Needed: outline and drilling of the bare circuit board for a toy robot with two servos, two lamps and a buzzer. Datum: middle of the front edge; x sideways, y back, in mm.

- Two upright card walls carry it, inner faces 59 apart, 1.5 thick. Their slots, 1.5 high, open forward and end at y 22.25. The body's front, inner face at y -0.5, shuts the board in.
- Body sides: inner faces 72 apart. Spring flaps lie along them from y 25 back. At the board's height a card tab of each servo's sleeve comes in through them, at y 22.6 to 24.1; the tabs' tips are 63.2 apart.
- The board is lowered past a lamp's upright socket, 5.1 wide, at x 0, which reaches back to y 2.1.
- Frame behind: y 34.4; the buzzer's leads rise in front of it.
- Sockets: two servo ports, 9.6 wide, three 0.64 square pins at 2.54; one supply, 7.4 wide, two 0.64 pins at 2.5; three small ones, 5.9 wide, two 0.5 pins at 2.0.
- Children pull the plugs by hand, with up to 10 N.
- 10,000 a year.

The card walls can hold the board only by its edges, so it grows ears. The main field is 58 x 31 mm, and over the front 22 mm it widens to 71 mm. The ears pass through the walls' slots, stay 0.5 mm from the body's sides and end 0.6 mm before the sleeves' tabs and 3 mm before the spring flaps.

FR4 of 1.2 mm slides in 1.5 mm slots. The outline is routed with 1 mm corners, which suit both the cutter and the card.

All six sockets stand in one row at y 26, so fingers can grip a plug from front and back. The servo ports are in the middle at x ±5.75, the supply at 15.5, and the small sockets at -24.5, -15.5 and 24.5. Holes are 1 mm for 0.64 mm square pins and 0.75 mm for 0.5 mm ones, just over their diagonals.

A notch of 9 x 4.5 mm clears the lamp's socket. The 3.4 mm left behind the board passes the buzzer's leads.

The part in CadQuery (millimetres):

```python
"""Controller. The bare board, with an ear at each end for the card walls' slots

Origin: the middle of the board's underside; the brief's y, from the front edge, is 15.5 more than y here.
"""

import cadquery as cq

T = 1.5
BODY_W = 75
PITCH = 2.54
BOX_L = 62
CRADLE_W = BOX_L
PCB_PLAY = 0.5
PCB_L, PCB_W, PCB_T, PCB_R = CRADLE_W - 2 * (T + PCB_PLAY), 31, 1.2, 1
PCB_SPAN, PCB_EAR = BODY_W - 2 * (T + PCB_PLAY), 22  # its ears reach through the card walls to the body's sides
PCB_NOTCH = (9, 4.5)  # for the red lamp's socket
PORT_Y, SERVO_PORT_X = 10.5, 5.75  # one row of sockets, with room for a finger before and behind it
PORTS = {"red": -24.5, "green": -15.5, "buzzer": 24.5}  # a lamp or the buzzer takes no harm in another of these
SUPPLY_X = 15.5  # the battery's plug is larger, and fits no other socket
PIN = 0.64
PIN_HOLE = 1
PH = {"pitch": 2, "pin": 0.5, "hole": 0.75, "socket": (5.9, 4.5, 6), "room": (4.8, 3.4, 4.8), "key": 1.6, "offset": -0.55, "grip": 2}
XH = {"pitch": 2.5, "pin": PIN, "hole": 1, "socket": (7.4, 5.75, 7), "room": (5.8, 4.1, 5.2), "key": 2, "offset": -0.5, "grip": 2.8}
SIDES = (1, -1)

rows = [*((s * SERVO_PORT_X, PITCH, 3, PIN_HOLE) for s in SIDES), (SUPPLY_X, XH["pitch"], 2, XH["hole"]),
        *((x, PH["pitch"], 2, PH["hole"]) for x in PORTS.values())]

front = cq.Workplane("XY", origin=(0, -PCB_W / 2, 0))
board = (
    cq.Workplane("XY")
    .box(PCB_L, PCB_W, PCB_T, centered=(True, True, False))
    .union(front.box(PCB_SPAN, PCB_EAR, PCB_T, centered=(True, False, False)))
    .cut(front.box(*PCB_NOTCH, PCB_T, centered=(True, False, False)))
    .edges("|Z")
    .fillet(PCB_R)
)
for x, pitch, ways, hole in rows:
    board = board.cut(
        cq.Workplane("XY", origin=(x, PORT_Y, 0))
        .rarray(pitch, pitch, ways, 1)
        .circle(hole / 2)
        .extrude(PCB_T)
    )

result = board
```
